- Closes a flat ultrasonic motor, carries its front bearing cap, and bolts to the customer's machine. Datum: the joint with the base, z 0, and the shaft's axis.
- Base: 67 mm square, corners cut 10 mm; register 62.96 across, 1.5 high; M2.5 screws at (±26, ±26) reach up 3.6; a 2.5 mm dowel at (-30, 19) stands up 4. A rubber cable grommet, 5 wide at the middle of the +X side, stands up 0.5 until the cover's joint face squeezes it onto the cable.
- Machine plate: lies on the front face at z 13. M4 screws enter 5 mm at the same four corners. Its opening is 50 mm.
- Cap: spigot 27.96 across and 5 long, seated at z 18.5; three M2 screws on radius 19 at 90, 210 and 330 degrees, reaching 4.8 deep.
- Standing inside: a 60 mm stator up to z 6. Turning inside: a 59 mm rotor up to z 9.6, and a 29 mm flange up to z 12, with screw tips on radius 8.5 up to z 12.6.
- The cap pulls outward with 175 N; the torque is 0.9 N m.
- Indoor use. Yearly need: 1,000.

The cap's bore and the register bore decide how true the shaft runs, so both are turned in one setting with the joint face. The rest is milled from 6061 plate.

A 63 mm cavity, 11 mm deep, clears the stator by 1.5 mm and the rotor by 2 mm a side, and leaves 2 mm at the flats and in the front. A 43 mm recess above it gives the flange its height. The boss is 49 mm across, to pass the machine's opening, and 5.5 mm high, so the cap screws, 4.8 mm deep, end inside their through threads.

Each corner serves twice: M4 goes 6 mm deep from the front and M2.5 goes 4.5 mm deep from the back on one axis, within 13 mm of height. The dowel hole is 2.7 mm, because the dowel only sets the angle while the register centres. Four rings, 0.4 mm deep, are cut in the front face, which leaves 1.6 mm under the innermost.

CAD program (CadQuery, mm):

```python
"""Cover."""

import math
import cadquery as cq

EDGE = 0.3  # broken edges and lead-ins
DRILL_POINT = 118
TAP_DRILL = {2: 1.6, 2.5: 2.05, 3: 2.5, 4: 3.3}
CASE = 67  # across flats
CORNER = 10  # cut off each side, at 45 degrees
HOLE_SQUARE = 52
MOUNT_THREAD, MOUNT_DEPTH, MOUNT_DRILL_DEPTH = 4, 6, 7.3  # four M4 in the front face
CASE_THREAD, CASE_THREAD_DEPTH = 2.5, 4.5  # the case screws enter the same corners from the back
CAVITY_D = 63  # also the register between base and cover
DOWEL_D = 2.5
DOWEL_PLAY = 0.2
COVER_DOWEL = (-30, 19)
COVER_H = 13
BOSS_D, BOSS_H = 49, 5.5
CAVITY_H = 11
DOME_D = 43  # room for the shaft's flange, up to the level of the front face
CAP_BORE = 28
RINGS, RING_FIRST_R, RING_STEP, RING_DEPTH = 4, 28, 3.75, 0.4  # 90 degree grooves in the front face
COVER_DOWEL_DEPTH = 4.5
CAP_THREAD, CAP_SCREWS, CAP_SCREW_R, CAP_SCREW_START = 2, 3, 19, 90  # evenly spaced


def point_of(diameter, angle=DRILL_POINT):
    """Height of a drill's point."""
    return diameter / 2 / math.tan(math.radians(angle / 2))


CORNER_HOLES = [(x * HOLE_SQUARE / 2, y * HOLE_SQUARE / 2) for x, y in ((1, 1), (-1, 1), (-1, -1), (1, -1))]
RING_RADII = [RING_FIRST_R + k * RING_STEP for k in range(RINGS)]


def revolved(*points):
    """A half section revolved about Z, from (diameter, z) corners."""
    return cq.Workplane("XZ").polyline([(d / 2, z) for d, z in points]).close().revolve(360, (0, 0, 0), (0, 1, 0))


top = COVER_H + BOSS_H
core, dowel_hole = TAP_DRILL[MOUNT_THREAD], DOWEL_D + DOWEL_PLAY
case_core = TAP_DRILL[CASE_THREAD]

cover = (
    cq.Workplane("XY")
    .box(CASE, CASE, COVER_H, centered=(True, True, False))
    .edges("|Z").chamfer(CORNER)
    .faces("<Z or >Z").edges().chamfer(EDGE)
)
# Boss
cover = cover.union(revolved((0, COVER_H), (BOSS_D, COVER_H), (BOSS_D, top - EDGE), (BOSS_D - 2 * EDGE, top), (0, top)))
# Cavity, and the bore that centres the cap
cover = cover.cut(revolved((0, 0), (CAVITY_D + 2 * EDGE, 0), (CAVITY_D, EDGE), (CAVITY_D, CAVITY_H), (DOME_D, CAVITY_H), (DOME_D, COVER_H),
                           (CAP_BORE, COVER_H), (CAP_BORE, top - EDGE), (CAP_BORE + 2 * EDGE, top), (0, top)))
# Rings in the front face
for r in RING_RADII:
    cover = cover.cut(revolved((2 * r, COVER_H - RING_DEPTH), (2 * (r + 2 * RING_DEPTH), COVER_H + RING_DEPTH),
                               (2 * (r - 2 * RING_DEPTH), COVER_H + RING_DEPTH)))
# Corner holes: M4 from the front for mounting, M2.5 from the back for the case screws
drill_end = COVER_H - MOUNT_DRILL_DEPTH
corner_hole = revolved(
    (0, 0), (CASE_THREAD, 0), (CASE_THREAD, CASE_THREAD_DEPTH), (case_core, CASE_THREAD_DEPTH),
    (case_core, drill_end - point_of(core) + point_of(case_core)), (core, drill_end),
    (core, COVER_H - MOUNT_DEPTH), (MOUNT_THREAD, COVER_H - MOUNT_DEPTH), (MOUNT_THREAD, COVER_H), (0, COVER_H),
)
for x, y in CORNER_HOLES:
    cover = cover.cut(corner_hole.translate((x, y, 0)))
# Cap screws and dowel
cover = cover.cut(
    cq.Workplane("XY")
    .polarArray(CAP_SCREW_R, CAP_SCREW_START, 360, CAP_SCREWS)
    .circle(CAP_THREAD / 2)
    .extrude(top)
)
cover = cover.cut(
    revolved((0, 0), (dowel_hole, 0), (dowel_hole, COVER_DOWEL_DEPTH), (0, COVER_DOWEL_DEPTH + point_of(dowel_hole)))
    .translate((*COVER_DOWEL, 0))
)

result = cover
```
